Two of these carry the spray tank of a drone between its leg rails, 400 a year. The tank must come down with them when four bolts are undone from below.

Origin: midway between the rails, at the height of their axes. The rails are 16 mm tubes running fore and aft at x = ±167.6. One upright M4 bolt goes through each. The tank's bottom slopes at 15 degrees fore and aft, and lies 5.9 mm above the origin over the line of the bolts. Straps go round tank and carriers.

The full tank's weight lies a little behind the middle, so up to 80 N rests on one carrier, and three times that in a hard landing. The front one also holds a pump bracket, by two level M4 bolts at x = ±17, 2.4 mm below the origin; their squeeze is taken by 6 mm sleeves. Make both alike. Rain and pesticide run over them.

A tube with its ends pressed flat needs no brackets. I use 16 x 1.2 mm in 5052-H32, which takes the flattening better than a harder alloy and resists the wet.

The flats go under the rails, so the whole carrier drops once the bolts are out. They are pressed flush with the tube's underside. That puts the tube's axis only 2.4 mm below the rails' axes, and its crown just meets the tank's slope. Flats on the tube's centre line would hang it 6.8 mm lower.

Each flat is 22 mm long, about 24 mm wide and 2.4 mm thick, with a 4.5 mm hole in its middle. Its inner end is the weak section. Its two walls are joined only at the folds, so I count them as separate leaves of 1.2 mm. In a hard landing, 120 N at 11 mm then gives 112 MPa there. The alloy yields at about 190 MPa, so this is safe.

Two level holes of 6.1 mm at ±17 mm take the sleeves for the pump's bolts. They pass through the tube's sides, where downward bending stresses it least.

On the rear carrier these holes stay open. Rain and pesticide run in, and without a drain they would stand nearly 4 mm deep, for the ends are shut. So a 3 mm hole goes through the lower wall at x = ±130 mm, near the ends, where the round tube bends little. In a hard landing, 120 N at 38 mm gives about 24 MPa there, and some 70 MPa at the hole's edge.

CAD program (CadQuery, mm):

```python
"""Cross tube. The origin is on the tube's axis, 2.4 mm below the brief's origin; Z is up."""

from math import pi, radians, sin
import cadquery as cq

SLIP = 0.1
CLEAR = {3: 3.4, 4: 4.5}
SKID_X = 230
SPLAY = 15
RAIL_D = 16
RAIL_WALL = 1.2
RAIL_UP = 241
RAIL_X = SKID_X - RAIL_UP * sin(radians(SPLAY))
CROSS_FLAT = 22
CRUSH_D = 6
BRACKET_BOLT_X = 17
CROSS_DRAIN_D = 3
CROSS_DRAIN_X = 130


def flattened_tube(diameter, wall, span, end, flat, drop=0.0):
    """A tube along X with both ends pressed shut, drop under its axis, and a hole in each, span apart."""
    wide, tip = pi * (diameter - wall) / 2 + wall, span / 2 + end
    neck = tip - flat - 1.2 * diameter

    def transition(inset):
        return (
            cq.Workplane("YZ", origin=(neck, 0, 0))
            .slot2D(diameter - 2 * inset + 0.002, diameter - 2 * inset)
            .workplane(offset=tip - flat - neck)
            .center(0, -drop)
            .slot2D(wide - 2 * inset, max(2 * (wall - inset), 0.02))
            .loft(combine=False)
        )

    pressed = cq.Workplane("YZ", origin=(tip - flat, 0, -drop)).slot2D(wide, 2 * wall).extrude(flat)
    bolt = cq.Workplane("XY").center(span / 2, 0).circle(CLEAR[4] / 2).extrude(diameter, both=True)
    half = (
        cq.Workplane("YZ")
        .circle(diameter / 2)
        .circle(diameter / 2 - wall)
        .extrude(neck)
        .union(transition(0))
        .cut(transition(wall))
        .union(pressed)
        .cut(bolt)
    )
    return half.mirror("YZ", union=True)


blank = flattened_tube(RAIL_D, RAIL_WALL, 2 * RAIL_X, CROSS_FLAT / 2, CROSS_FLAT, RAIL_D / 2 - RAIL_WALL)
bracket_holes = (
    cq.Workplane("XZ")
    .pushPoints([(-BRACKET_BOLT_X, 0), (BRACKET_BOLT_X, 0)])
    .circle((CRUSH_D + SLIP) / 2)
    .extrude(RAIL_D, both=True)
)
# drains, through the lower wall only
drains = (
    cq.Workplane("XY")
    .pushPoints([(CROSS_DRAIN_X, 0), (-CROSS_DRAIN_X, 0)])
    .circle(CROSS_DRAIN_D / 2)
    .extrude(-RAIL_D)
)

result = blank.cut(bracket_holes).cut(drains)
```
